The lower half of a drone's slide-in battery case holds two pouch cells, stacked 30 x 62 x 14.6 mm, and must lock itself in the bay yet come free at the press of a finger, 100,000 a year. From the bay's floor and front wall, the bay is 33.8 mm wide and opens to 38.4 mm at the tail from 73.3 mm back; its floor has a pocket 9.6 mm wide from 68.8 to 73.7 mm, closed behind by a 2.7 mm bar, with finger room below the tail. The lid meets the tray 9.5 mm up, with bosses at x ±11.3, 5.5 mm back and x ±10, 79.3 mm back, its inside roof is 19.5 mm up, the cells lie from 12.4 to 74.4 mm back and need about 2 mm to swell, and a small circuit board lies ahead of them at the lid's joint. A post in the lid, 3 mm across and 76.9 mm back, ends 3.2 mm up and stops the latch. The 68 g pack may pull with three times its weight in a landing.

A box with its own spring latch saves a separate catch. ABS moulds well and bends far enough for that.

- Walls are 1.1 mm. The tray is 33.3 mm wide at the joint and narrows to 33.1 mm at the bay's floor, which leaves about 0.37 mm a side there, and its front edge is bevelled to find the bay.
- The latch is a tongue in the floor, 12 mm wide and 22.8 mm long. It tapers from 2.1 mm at its root, which spreads the bending; at full lift the root strains by at most about 1.3 %.
- Its barb is 1 mm high and catches on the bar, against a pull of 0.068 x 9.81 x 3 = 2 N. A pad at the tip reaches down to the finger.
- The cells lie on a bed 1.6 mm above the floor, cut away over the latch. The tongue can rise under them without touching, as the lid's post stops it after 2 mm near its tip, behind the cells; at their rear end it has then risen only about 1.4 mm. Above the stack 2.1 mm remains.
- A notched bulkhead keeps the cells off the circuit board and lets their leads through.
- Four tubes take the lid's screws from below; the front two also carry the board. The rear two stand 78.3 mm back. At the 79.3 mm of the lid's bosses they would bulge out of the tail's outer face, by 0.5 mm at the joint and nearly 0.8 mm at the foot, and as they widen downward they would catch in the mould's outer half; here they stay at least 0.2 mm inside that face. The lid's designer is asked to move the two bosses over them 1 mm forward to suit, as the screws would otherwise miss their holes.

The model, in CadQuery:

```python
"""Battery tray. The bay's front wall is at y = -27.8 and its floor at z = 38; +y runs to the tail."""

import math
import cadquery as cq

WALL = 1.2  # body shells
THIN = 1.1  # arms, camera and battery case
DRAFT = 1.0
FINE = 0.7  # draft of bosses, ribs and seats
RIB = 0.5  # half a rib's thickness at its tip
GAP = 0.1  # between mouldings that nest
SCREW_CLEAR, SCREW_WELL, SCREW_TUBE = 1.6, 3.0, 5.0  # holes for self-tapping pan head screws; the tube walls the well
WEB = 1.0  # plastic under a screw's head
BAY_Z = 38
CASE_SEAM = 47.5
CASE_PLAN = [(16.65, -27.7, 1.5), (16.65, 49.5)]
CASE_END_PLAN = [(0, 50, 70), (18.4, 46, 0.6), (17.4, 51.6, 2.5), (0, 56.5, 50)]
CASE_SCREWS = [(11.3, -22.3), (10, 50.5)]  # 1 mm further back, the rear tubes would break out of the tail's face
CASE_LEAD_IN = 0.9
CELL, CELL_Y, CELL_LIFT = (30, 62, 7.3), 15.6, 1.6  # the stack has 2.15 above it, to swell by 15%
CUSHION = (6, 13, 1)
BULKHEAD_WAYS, BULKHEAD_WAY_H = [(-9, -1.6), (5.4, 8.8)], 5.4  # notches for the cells' leads: x, x; depth from the seam
BED_HALF = 13.5  # the floor is raised under the cells, clear of the latch
LATCH_W = 12
LATCH_ROOT = 29
LATCH_TIP = 51.8
LATCH_ROOT_T = 2.1
LATCH_BARB = (41.5, 45.8, 1.0)
BARB_W = 8


def tan(degrees):
    return math.tan(math.radians(degrees))


def both(half):
    """A whole outline from its half on +x."""
    return [*half, *((-p[0], *p[1:]) for p in reversed(half) if p[0])]


def pair(*points):
    """Each point on the left and on the right."""
    return [(side * p[0], *p[1:]) for p in points for side in (1, -1)]


def outline(points, z, inset=0.0, narrowing=0.0):
    """Wire at z through anticlockwise corners (x, y) or (x, y, radius), its sides moved in by inset and then by the draft's narrowing."""
    places = [cq.Vector(p[0], p[1], z) for p in points]
    bends, edges = [], []
    for i, point in enumerate(points):
        here = places[i]
        a = (here - places[i - 1]).normalized()
        b = (places[(i + 1) % len(places)] - here).normalized()
        half = math.atan2(a.cross(b).z, a.dot(b)) / 2
        inward, hand = cq.Vector(0, 0, 1).cross(a + b).normalized(), math.copysign(1, half)
        here = here + inward * ((inset + narrowing) / math.cos(half))
        radius = max(point[2] - hand * inset, 0.4) - hand * narrowing if len(point) > 2 else 0
        reach = radius * math.tan(abs(half))
        bends.append((here - a * reach, here + inward * (hand * radius * (1 / math.cos(half) - 1)), here + b * reach))
    for last, (start, middle, end) in zip([bends[-1], *bends], bends):
        edges.append(cq.Edge.makeLine(last[2], start))
        if start != end:
            edges.append(cq.Edge.makeThreePointArc(start, middle, end))
    return cq.Wire.assembleEdges(edges)


def drafted(points, z0, z1, angle=DRAFT, inset=0.0):
    """The outline extruded from z0, where it is true to size, to z1; it narrows by angle."""
    narrowing = abs(z1 - z0) * tan(angle)
    wires = [outline(points, z0, inset), outline(points, z1, inset, narrowing)]
    return cq.Workplane(obj=cq.Solid.makeLoft(wires, True))


def block(x0, x1, y0, y1, z0, z1, angle=0.0):
    """A block true to size at z0; it narrows by angle towards z1, and widens if that is negative."""
    w, d, less = x1 - x0, y1 - y0, 2 * abs(z1 - z0) * tan(angle)
    return (
        cq.Workplane("XY", origin=((x0 + x1) / 2, (y0 + y1) / 2, z0))
        .rect(w, d)
        .workplane(offset=z1 - z0)
        .rect(w - less, d - less)
        .loft(ruled=True)
    )


def post(d, z0, z1, angle=FINE):
    """A round boss or hole on the z axis, d across at z0."""
    height, start, way = abs(z1 - z0), cq.Vector(0, 0, z0), cq.Vector(0, 0, math.copysign(1, z1 - z0))
    if angle:
        solid = cq.Solid.makeCone(d / 2, d / 2 - height * tan(angle), height, start, way)
    else:
        solid = cq.Solid.makeCylinder(d / 2, height, start, way)
    return cq.Workplane(obj=solid)


def along_x(points, x0, x1):
    """A profile of (y, z) from x0 to x1."""
    return cq.Workplane("YZ", origin=(x0, 0, 0)).polyline(points).close().extrude(x1 - x0)


def inside_corner(edge, solid):
    """Whether two faces meet at the edge in a sharp inside corner."""
    faces = edge.ancestors(solid, "Face").Faces()
    if len(faces) != 2:
        return False
    middle = edge.positionAt(0.5)
    a, b = (face.normalAt(middle) for face in faces)
    if a.getAngle(b) <= math.radians(30):
        return False
    return solid.isInside(middle + (a - b).normalized() * (GAP / 2))


CASE_LOW = BAY_Z + GAP
CELL_Z = CASE_LOW + THIN + CELL_LIFT
CELL_FRONT = CELL_Y - CELL[1] / 2
CELL_BACK = CELL_Y + CELL[1] / 2


def case_half(inset=0.0):
    """The battery case below its seam: the box for the cells, and the end that closes the tail."""
    start, end = CASE_SEAM + (1 if inset else 0), CASE_LOW + inset
    box = both([CASE_PLAN[0], (CASE_PLAN[1][0], CASE_PLAN[1][1] + 1.7 * inset)])
    shape = drafted(box, start, end, FINE, inset)
    if not inset:  # it clears the round corners of the bay
        shape = shape.edges("<Z").edges("not >Y").fillet(WALL)
    shape = shape.union(drafted(both(CASE_END_PLAN), start, end, DRAFT, inset))
    if not inset:  # a lead-in along the front edge
        y, reach = CASE_PLAN[0][1] + GAP, CASE_LEAD_IN + 1
        shape = shape.cut(along_x([(y - 1, end - 1), (y + reach, end - 1), (y - 1, end + reach)], -20, 20))
    return shape


def bulkhead():
    """Between cells and pack board; notched for the leads."""
    root, face, half = CASE_LOW + THIN / 2, CELL_FRONT - CUSHION[2], CASE_PLAN[0][0] - THIN / 2 - GAP
    wall = block(-half, half, face - THIN - 0.05, face - 0.05, CASE_SEAM, root, -FINE)
    for x0, x1 in BULKHEAD_WAYS:
        wall = wall.cut(block(x0, x1, face - 2, face + 1, CASE_SEAM - BULKHEAD_WAY_H, CASE_SEAM + 1, -FINE))
    return wall


def bed_hollows():
    """Under the raised floor; their ends slope, so that they slide over the edges in the bay's floor."""
    low, top, edge = CASE_LOW - 1, CELL_Z - THIN, BED_HALF - THIN

    def side(y0, y1):
        return [(y0 - 3, low), (y1 + 3, low), (y1, top), (y0, top)]

    inner = LATCH_W / 2 + 1.6 + THIN
    flank = side(CELL_FRONT + 3, CELL_BACK - 3)
    return [
        along_x(side(CELL_FRONT + 3, LATCH_ROOT - 5), -edge, edge),
        along_x(flank, inner, edge),
        along_x(flank, -edge, -inner),
    ]


floor, (ramp, catch, barb), half = CASE_LOW + THIN / 2, LATCH_BARB, LATCH_W / 2

tray = case_half().cut(case_half(THIN)).union(bulkhead())
shell = tray.solids().val()
tray = cq.Workplane(obj=shell).edges().filter(lambda edge: inside_corner(edge, shell)).fillet(THIN / 2)

# Raised floor under the cells
bed = block(-BED_HALF, BED_HALF, CELL_FRONT - CUSHION[2] - RIB, CELL_BACK, floor, CELL_Z)
tray = tray.union(bed.cut(block(-half - 1.6, half + 1.6, LATCH_ROOT, 60, 30, 45)))
for hollow in bed_hollows():
    tray = tray.cut(hollow)

# Two ribs behind the cells
for x, y in pair(CASE_SCREWS[1]):
    tray = tray.union(block(x - RIB, x + RIB, CELL_BACK + 0.2, y - 1.2, CASE_SEAM, floor, -FINE))

# Screw tubes, each with a well from below to the seat of the screw's head, and the hole on through the web
seat = CASE_SEAM - WEB
for x, y in pair(*CASE_SCREWS):
    tray = tray.union(post(SCREW_TUBE, CASE_SEAM, floor, -FINE).translate((x, y, 0)))
for x, y in pair(*CASE_SCREWS):
    tray = tray.cut(post(SCREW_WELL, seat, CASE_LOW - 1, -FINE).translate((x, y, 0)))
    tray = tray.cut(post(SCREW_CLEAR, seat, seat + WEB + 1.2, 0).translate((x, y, 0)))

# Latch: a tongue in the floor, tapered from a thick root, with a barb and a finger pad
slot = block(-half - 1, half + 1, LATCH_ROOT, LATCH_TIP + 1, CASE_LOW - 1, CASE_LOW + THIN + 0.5)
tray = tray.cut(slot.cut(block(-half, half, 0, LATCH_TIP, 30, 45)))
tray = tray.union(
    along_x([(LATCH_ROOT, floor), (catch, floor), (catch, CASE_LOW + THIN), (LATCH_ROOT, CASE_LOW + LATCH_ROOT_T)], -half, half)
)
tray = tray.union(
    along_x(
        [(ramp, floor), (ramp, CASE_LOW), (catch - 0.6, CASE_LOW - barb), (catch, CASE_LOW - barb), (catch, floor)],
        -BARB_W / 2,
        BARB_W / 2,
    )
)
tray = tray.union(block(-BARB_W / 2, BARB_W / 2, LATCH_TIP - 2, LATCH_TIP - 0.2, floor, CASE_LOW - 4, DRAFT))

result = tray
```
